The fixed foot of a robot arm for 240 kg stands indoors on steel flooring (z 0), on eight M20s at (±326, ±225) and (±227, ±318) mm from the swivel axis; 400 are needed yearly. A reducer on top, at z 202, with a 384 mm spigot and sixteen M16s on a 430 mm circle from 11.25°, brings 22 kN m of tilt and 12 of torque. An 80 mm cable tube stands on z 150 (six M6s on 102 mm); its 64 mm harness passes a plate at z 101 (M8s at 128.5, −120.4 and 171.7, −39.2) to a rear box at x 400 (M8s at y ±158, z 45/150), a front cover takes M6s at x −454/−292, y ±112, z 174, and a 51 mm stop lever rocks 19° each way at x 265.5 on a 25 mm pin (z 45) under 75 kN. Grease fills the space under the reducer, four M20 eyebolts at (±276.5, ±271.5), z 40, lift the whole robot of 990 kg, and an earth lead takes an M6 at x 400, y −158, z 112.

The foot has to be stiff, hollow for the harness and cheap at 400 a year, so I cast it in ductile iron in sand, upright, round one core that forms the drum and both tunnels. A round boss for the grease plug, on the drum's −y side, would stand nearly 2 mm proud of the flank below it, and tear the sand when the pattern is drawn. So the boss runs on down, with draft on its face, and meets the skirt at about z 142.

Tilt pulls the worst floor bolt with about 4 × 22 / (8 × 0.78) = 14 kN, which is little for an M20. The foot plate is 24 mm thick and stands on eight feet that are 3 mm proud, so only these meet the floor and the casting can't rock on its middle. Bolt seats rise to 40 mm.

The drum is 466 mm across. A deck inside it carries the cable tube. Behind it two 18 mm cheeks run from floor to roof on either side of the stop lever, with a cast land on each side for it to lie on. The cast slot is 55 mm wide; two pads milled to 52 mm guide the 51 mm lever. M16 threads are 34 mm deep. The reducer's seat is bored on the gantry, and the casting is painted, but the machined seats and the place under the earth lead stay bare.

The model, in build123d:

```python
"""Base."""

import functools
import math
from collections import namedtuple
from build123d import *

CENTRE = (0, 0)
RUN_ON, POINT, JIG_POINT = 2, 140, 118  # pitches drilled past a thread; drill point angles
DRAFT = 1.5
STOCK = 3
EDGE = 1  # a rim that is faced and lies open to the hand has a cast chamfer, of which this much is left
Bore = namedtuple("Bore", "name side at d floor top cored lead keep", defaults=(0, 0, 0))  # cored: already open; keep: a spigot left standing
Holes = namedtuple("Holes", "name side at d top depth tap ream point frame", defaults=(False, False, POINT, Location()))  # tap: False, or the pitch; frame: of a slanted hole
PITCH = {3: 0.5, 4: 0.7, 5: 0.8, 6: 1, 8: 1.25, 10: 1.5, 12: 1.75, 16: 2, 20: 2.5, 24: 3}
CLEAR = {3: 3.4, 4: 4.5, 5: 5.5, 6: 6.6, 8: 9, 10: 11, 12: 13.5, 16: 17.5, 20: 22}
LOOSE = 0.1
O_RINGS = {"J1 case seal": (384, 2), "J1 carrier seal": (280, 2.5), "Main case seal": (284, 2), "Carrier seal": (84, 3), "Wrist case seal": (160, 2), "J6 case seal": (120, 2), "Main motor seal": (114, 1.5), "Wrist motor seal": (95, 1.5)}
GROOVE_WIDE, GROOVE_SUNK = 1.35, 0.75  # in cords


def ring(radius, angles, about=CENTRE):
    return [(about[0] + radius * math.cos(math.radians(a)), about[1] + radius * math.sin(math.radians(a))) for a in angles]


def evenly(count, first=0):
    return [first + 360 * k / count for k in range(count)]


def tapped(name, side, at, size, top, depth):
    return Holes(name, side, at, size, top, depth, PITCH[size])


def clear(name, side, at, size, top, depth):
    return Holes(name, side, at, CLEAR[size], top, depth)


def zero_hole(side, at, top, frame=Location()):
    """Each joint has one of these on either link. A gauge with two pins enters both only at the joint's zero"""
    return Holes("zeroing hole", side, [at], 6, top, 7, ream=True, point=JIG_POINT, frame=frame)


def port(side, at, top, long, fitting="Grease plug", way=8):
    """M10 x 1 for a plug or nipple, and the way from it to the grease."""
    return [Holes(fitting, side, [at], 10, top, 10, 1), Holes("grease way", side, [at], way, top, long)]


def recess(seal, side, at, top, cored, wide=1):
    """Room for an O-ring, so many cords wide, which the flange squeezes by a quarter."""
    bore, cord = O_RINGS[seal]
    return Bore(seal, side, at, bore + 2 * wide * cord, top - int(side[0] + "1") * GROOVE_SUNK * cord, top, cored)


def sealed_seat(name, side, at, d, floor, top, cored, seal):
    """A spigot's seat, with an O-ring that fills four fifths of its mouth."""
    mouth = recess(seal, side, at, top, cored, GROOVE_WIDE)
    return [mouth, Bore(name, side, at, d, floor, mouth.floor, cored, 0.5)]


def turned(point, angle):
    """A point (x, z) turned about y."""
    a = math.radians(angle)
    return point[0] * math.cos(a) + point[1] * math.sin(a), point[1] * math.cos(a) - point[0] * math.sin(a)


def around(points, about):
    return [(about[0] + a, about[1] + b, *radius) for a, b, *radius in points]


def spun_by(points, angle):
    return [turned(p, -angle) for p in points]


FOOT_R, FOOT_HALF, FOOT_TOP, PAD_TOP, DRUM_R, DRUM_TOP = 435, 362, 27, 40, 233, 202
UNDERSIDE = 3  # the foot plate stands on eight pads
FLOOR_BOLTS = [(sx * a, sy * b) for sx in (-1, 1) for sy in (-1, 1) for a, b in ((326, 225), (227, 318))]
FOOT_HOLES = [(x, sy * 346) for sy in (-1, 1) for x in (-66, -22, 22, 66)]
LIFTING_HOLES = [((a[0] + b[0]) / 2, (a[1] + b[1]) / 2) for a, b in zip(FLOOR_BOLTS[::2], FLOOR_BOLTS[1::2])]
NOSE_FRONT, NOSE_HALF, NOSE_TOP, TAIL_BACK, TAIL_HALF, TAIL_TOP = -470, 123, 174, 400, 172, 186
J1_CASE_BOLTS = ring(215, evenly(16, 11.25))
TUBE_FLOOR, TUBE_D, TUBE_SCREWS = 150, 80, ring(51, evenly(6))
COVER_SCREWS = [(x, y) for x in (-454, -292) for y in (-112, 112)]
BOX_SCREWS, BASE_EARTH = [(y, z) for y in (-158, 158) for z in (45, 150)], (-158, 112)
STOP_SLOT, STOP_SLOT_HALF, STOP_AT, STOP_SWING, STOP_CHEEK = (238, 293), 130, (0, 45), 19, 18
STOP_GUIDE, STOP_PAD_HALF, STOP_PAD_TOP = 52, 18, 64  # between two milled pads, which stand proud of the cast cheeks and slope at the top to lead the lever in
STOP_PADS = [(cheek, (sum(STOP_SLOT) - way * STOP_GUIDE) / 2, way) for cheek, way in zip(STOP_SLOT, (1, -1))]  # cheek, milled face, the way it looks
STOP_WIDE = 50
STOP_LAND = (35, 75)
STOP_PIN_D, STOP_PIN_LONG = 25, TAIL_BACK - STOP_SLOT[0] + STOP_CHEEK - 4
BASE_PLATE = 132
BASE_PLATE_TURN = -28
BASE_PAD = 101
SHORT_PLATE = (116, 112, -20, [(-46, 38), (46, 38)])
BASE_PLATE_SCREWS = spun_by([(BASE_PLATE + y, x) for x, y in SHORT_PLATE[3]], BASE_PLATE_TURN)
DRUM_PORT = (0, 184)
BASE_JIG = [
    tapped("accessory holes", "+Z", FOOT_HOLES, 8, FOOT_TOP, 28),
    tapped("cover screws", "+Z", COVER_SCREWS, 6, NOSE_TOP, 14),
    tapped("box screws", "+X", BOX_SCREWS, 8, TAIL_BACK, 18),
    tapped("earth screw", "+X", [BASE_EARTH], 6, TAIL_BACK, 10),
    Holes("stop pin", "+X", [STOP_AT], STOP_PIN_D, TAIL_BACK, STOP_PIN_LONG, point=JIG_POINT),
    *port("-Y", DRUM_PORT, -DRUM_R - 3, 48),
    zero_hole("+Y", DRUM_PORT, DRUM_R + 1),
]
BASE_CUTS = [
    Bore("feet", "-Z", FLOOR_BOLTS, 84, 0, -STOCK),
    Bore("plate pads", "-Z", BASE_PLATE_SCREWS, 26, BASE_PAD, BASE_PAD - STOCK),
    tapped("plate screws", "-Z", BASE_PLATE_SCREWS, 8, BASE_PAD, 14),
    Bore("reducer face", "+Z", [CENTRE], 474, DRUM_TOP, DRUM_TOP + STOCK, 376),
    *sealed_seat("reducer seat", "+Z", [CENTRE], 384 + LOOSE, 170, DRUM_TOP, 376, "J1 case seal"),
    Bore("tube face", "+Z", [CENTRE], 126, TUBE_FLOOR, TUBE_FLOOR + STOCK, 72),
    Bore("tube seat", "+Z", [CENTRE], TUBE_D + 0.04, 132, TUBE_FLOOR, 72, 1),
    Bore("washer seats", "+Z", FLOOR_BOLTS + LIFTING_HOLES, 58, PAD_TOP, PAD_TOP + STOCK),
    tapped("lifting eyes", "+Z", LIFTING_HOLES, 20, PAD_TOP, 42),
    clear("floor bolts", "+Z", FLOOR_BOLTS, 20, PAD_TOP, 41),
    tapped("reducer bolts", "+Z", J1_CASE_BOLTS, 16, DRUM_TOP, 34),
    tapped("tube screws", "+Z", TUBE_SCREWS, 6, TUBE_FLOOR, 10),
]
WAYS = {"+X": (1, 0, 0), "-X": (-1, 0, 0), "+Y": (0, 1, 0), "-Y": (0, -1, 0), "+Z": (0, 0, 1), "-Z": (0, 0, -1)}


def point(side, at, level):
    k = "XYZ".index(side[1])
    return (*at[:k], level, *at[k:])


def put(side, at, level, spin=0):
    """A place whose z points to that side."""
    return Plane(point(side, at, level), x_dir=(0, 1, 0) if side[1] == "X" else (1, 0, 0), z_dir=WAYS[side]).location * Rot(0, 0, spin)


def chamfered(corners):
    """The corners of a turned profile, with their chamfers drawn out."""
    out = []
    for before, (r, z, *size), after in zip(corners[-1:] + corners, corners, corners[1:] + corners):
        out += [(r + size[0] * (p[0] - r) / math.dist(p[:2], (r, z)), z + size[0] * (p[1] - z) / math.dist(p[:2], (r, z))) for p in (before, after)] if size else [(r, z)]
    return out


def outline(corners, plane=Plane.XY):
    """A polygon; a third number rounds that corner."""
    with BuildSketch(plane) as sketch:
        with BuildLine():
            Polyline(*[c[:2] for c in corners], close=True)
        make_face()
        for x, y, radius in (c for c in corners if len(c) > 2):
            fillet(sketch.vertices().sort_by_distance((x, y, 0))[0], radius)
    return sketch.sketch


def section(profile):
    return outline(chamfered(profile), Plane.XZ)


def barrel(corners, side="+Z", at=CENTRE):
    """A body of revolution from (radius, level, corner radius); its seam lies where nothing joins it."""
    with BuildPart() as part:
        revolve(outline(corners, Plane.XZ), Axis.Z)
    return put(side, at, 0, 97) * part.part


def faced_rim(radius, face, stock):
    """Two corners of a cast profile, from the flank to the end that has this stock on it: the chamfer that outlasts the facing."""
    return [(radius, face - math.copysign(EDGE, stock)), (radius - EDGE - abs(stock), face + stock)]


def post(d, side, at, low, high, edge=0):
    return barrel([(0, low), (d / 2, low, edge), (d / 2, high, edge), (0, high)] if edge else [(0, low), (d / 2, low), (d / 2, high), (0, high)], "+" + side[-1], at)


def slab(corners, axis, low, high, edge=0, widest=None):
    """An outline in the other two axes, from low to high along this one, with rounded rims. widest: the level from which it narrows by the draft."""
    start = low if widest is None else widest
    plane = {"X": Plane.YZ.offset(start), "Y": Plane.XZ.offset(-start), "Z": Plane.XY.offset(start)}[axis]
    with BuildPart() as part:
        for end in sorted({low, high} - {start}):
            face = outline(corners, plane).face()
            along = Vector(WAYS["+" + axis]) * math.copysign(1, end - start)
            extrude(face if face.normal_at().dot(along) > 0 else -face, abs(end - start), taper=0 if widest is None else DRAFT)
        if edge:
            ends = part.faces().sort_by({"X": Axis.X, "Y": Axis.Y, "Z": Axis.Z}[axis])
            fillet([e for end, level in ((ends[0], low), (ends[-1], high)) if level != widest for e in end.edges()], edge)
    return part.part


def oblong(a0, a1, b0, b1, radius):
    return [(a, b, radius) if radius else (a, b) for a, b in ((a0, b0), (a1, b0), (a1, b1), (a0, b1))]


def cutter(cut):
    """What one tool takes away, about z from the feature's top."""
    r = cut.d / 2
    if isinstance(cut, Bore):
        deep = abs(cut.top - cut.floor)
        inner = [(cut.keep / 2 - 0.02, 1), (cut.keep / 2 - 0.02, -deep)] if cut.keep else [(0, 1), (0, -deep)]
        profile = inner + [(r, -deep)] + ([(r, -cut.lead), (r + cut.lead, 0), (r + cut.lead, 1)] if cut.lead else [(r, 1)])
    else:
        core, deep = (r - cut.tap / 2, cut.depth + RUN_ON * cut.tap) if cut.tap else (r, cut.depth)
        profile = [(0, 0.5), (0, -deep - core / math.tan(math.radians(cut.point / 2))), (core, -deep)] + ([(core, -cut.depth), (r, -cut.depth)] if cut.tap else []) + [(r, 0.5)]
    with BuildPart() as part:
        revolve(section(profile), Axis.Z)
    return part.part


def machine(cuts):
    """Takes the listed bores and holes out of the part that is being built."""
    for kind in (Bore, Holes):
        if tools := [(cut.frame if kind is Holes else Location()) * put(cut.side, at, cut.top, 13) * tool for cut in cuts if isinstance(cut, kind) for tool in [cutter(cut)] for at in cut.at]:
            add(tools, mode=Mode.SUBTRACT)


def blend(shape, radius, where=lambda middle: True, mode=Mode.ADD):
    """Adds a shape to the part that is being built, or takes it out, and rounds the seam."""
    add(shape, mode=mode)
    fillet([e for e in edges(Select.NEW) if where(e @ 0.5)], radius)


@functools.cache
def base_room():
    """The hollow under the drum and through both tunnels, open to the floor, at both ends and at the stop's slot."""
    with BuildPart() as room:
        add(barrel([(0, -30), (250, -30), (250, UNDERSIDE + 8), (212, 135, 20), (0, 135)]))
        add(slab(oblong(-100, 100, 50, NOSE_TOP - 18, 12), "X", NOSE_FRONT - 30, -400))
        add(slab(oblong(-106, 106, 18, NOSE_TOP - 14, 12), "X", NOSE_FRONT + 26, -270))
        add([slab(oblong(-98, 98, 22, 128, 12), "X", -290, 0), slab(oblong(-138, 138, 22, 128, 12), "X", 100, 290)])
        add(slab(oblong(-146, 146, 20, TAIL_TOP - 16, 12), "X", 250, TAIL_BACK + 30))
        # The cradle of the stop lever: two cheeks from floor to roof, a land on each side between them, and a rib for the pin. The leads pass on either side
        low, high = (turned((STOP_WIDE / 2, along), STOP_SWING) for along in STOP_LAND)
        half, notch = high[0] + 17, [(low[0], -80), low, (*high, 6), (high[0] + 22, high[1] + 4), (STOP_SLOT_HALF, high[1] + 18), (STOP_SLOT_HALF, TAIL_TOP - STOP_AT[1] + 25)]
        add([slab(oblong(STOP_SLOT[0] - STOP_CHEEK, STOP_SLOT[1] + STOP_CHEEK, -half, half, 14), "Z", -40, TAIL_TOP), slab(around(oblong(-22, 22, -40, 22, 16), STOP_AT), "X", STOP_SLOT[0] - STOP_CHEEK - 10, TAIL_BACK)], mode=Mode.SUBTRACT)
        add(slab(around(notch + [(-y, *rest) for y, *rest in notch[::-1]], STOP_AT), "X", *STOP_SLOT) & slab(oblong(*STOP_SLOT, -STOP_SLOT_HALF, STOP_SLOT_HALF, 10), "Z", -30, TAIL_TOP + 25))
        for cheek, face, way in STOP_PADS:
            root, raw = cheek - way, face + way * STOCK
            add(slab([(root, UNDERSIDE), (raw, UNDERSIDE), (raw, STOP_PAD_TOP - STOCK), (root, STOP_PAD_TOP + abs(face - root))], "Y", -STOP_PAD_HALF, STOP_PAD_HALF), mode=Mode.SUBTRACT)
        add([barrel([(0, BASE_PAD - STOCK), (11, BASE_PAD - STOCK), (16, 140), (0, 140)], at=p) for p in BASE_PLATE_SCREWS], mode=Mode.SUBTRACT)
        add(post(72, "Z", CENTRE, 100, 230))
    return room.part


@functools.cache
def base_skin():
    with BuildPart() as foot:
        with BuildSketch(Plane.XY.offset(UNDERSIDE)) as plan:
            Circle(FOOT_R)
            with Locations((TAIL_BACK, 0)):
                Rectangle(3 * FOOT_R, 2 * FOOT_HALF, align=(Align.MAX, Align.CENTER), mode=Mode.INTERSECT)
            fillet(plan.vertices(), 40)
        extrude(amount=FOOT_TOP - UNDERSIDE, taper=3)
        fillet(foot.faces().sort_by(Axis.Z)[-1].edges(), 7)
    with BuildPart() as skin:
        add(barrel([(0, UNDERSIDE), (272, UNDERSIDE), (DRUM_R + 2, 150, 150), *faced_rim(DRUM_R, DRUM_TOP, STOCK), (0, DRUM_TOP + STOCK)]))
        for x0, x1, half, top in ((NOSE_FRONT, -100, NOSE_HALF, NOSE_TOP), (100, TAIL_BACK, TAIL_HALF, TAIL_TOP)):
            blend(slab([(-half - 3, UNDERSIDE), (half + 3, UNDERSIDE), (half - 1, top, 5), (1 - half, top, 5)], "X", x0, x1), 14)
        chamfer(skin.edges().filter_by(Axis.Y).group_by(Axis.X)[0].sort_by(Axis.Z)[-1], 2)
        blend(slab([(-395, -150), (-260, -330), (260, -330), (372, -200), (372, 200), (260, 330), (-260, 330), (-395, 150)], "Z", UNDERSIDE, FOOT_TOP), 12, lambda p: p.Z > FOOT_TOP - 0.1)
        add(foot.part)
        # a rib down each side of the tail, and a boss on each of its shoulders
        add(slab(oblong(226, 254, -TAIL_HALF - 10, TAIL_HALF + 10, 8), "Z", FOOT_TOP - 1, TAIL_TOP - 5, 3, FOOT_TOP - 1))
        add([barrel([(0, TAIL_TOP - 8), (12, TAIL_TOP - 8), (10, TAIL_TOP + 4, 2), (0, TAIL_TOP + 4)], at=(348, y)) for y in (15 - TAIL_HALF, TAIL_HALF - 15)])
        # the grease plug's boss runs down into the skirt, so that the pattern draws; its face leans by the draft, and is 2.3 proud of the drum's flank at the plug
        add(slab(oblong(-16, 16, -DRUM_R - 4.3, 15 - DRUM_R, 6), "Z", 134, DRUM_PORT[1] + 13, 2, 134))
        for middle, end in zip(LIFTING_HOLES, FLOOR_BOLTS[::2]):
            with BuildSketch(Plane.XY.offset(FOOT_TOP - 1)):
                SlotCenterPoint(middle, end, 64)
            extrude(amount=PAD_TOP + STOCK - FOOT_TOP, taper=20)
        add([barrel([(0, -STOCK), *faced_rim(35, 0, -STOCK)[::-1], (36, UNDERSIDE + 1), (0, UNDERSIDE + 1)], at=p) for p in FLOOR_BOLTS])
        add(barrel([(0, TUBE_FLOOR + STOCK), (150, TUBE_FLOOR + STOCK, 8), (156, 168), (188, 168), (189, 210), (0, 210)]), mode=Mode.SUBTRACT)
    return skin.part


@functools.cache
def base_casting():
    with BuildPart() as casting:
        add(base_skin())
        add(base_room(), mode=Mode.SUBTRACT)
    return casting.part


def stop_gap():
    """What is milled out between the stop lever's pads, from below."""
    return slab(oblong(*(face for _, face, _ in STOP_PADS), -STOP_PAD_HALF - 12, STOP_PAD_HALF + 12, 10), "Z", UNDERSIDE, STOP_PAD_TOP + 2)


with BuildPart() as base:
    add(base_casting())
    add(stop_gap(), mode=Mode.SUBTRACT)
    machine(BASE_JIG + BASE_CUTS)

result = base.part
```
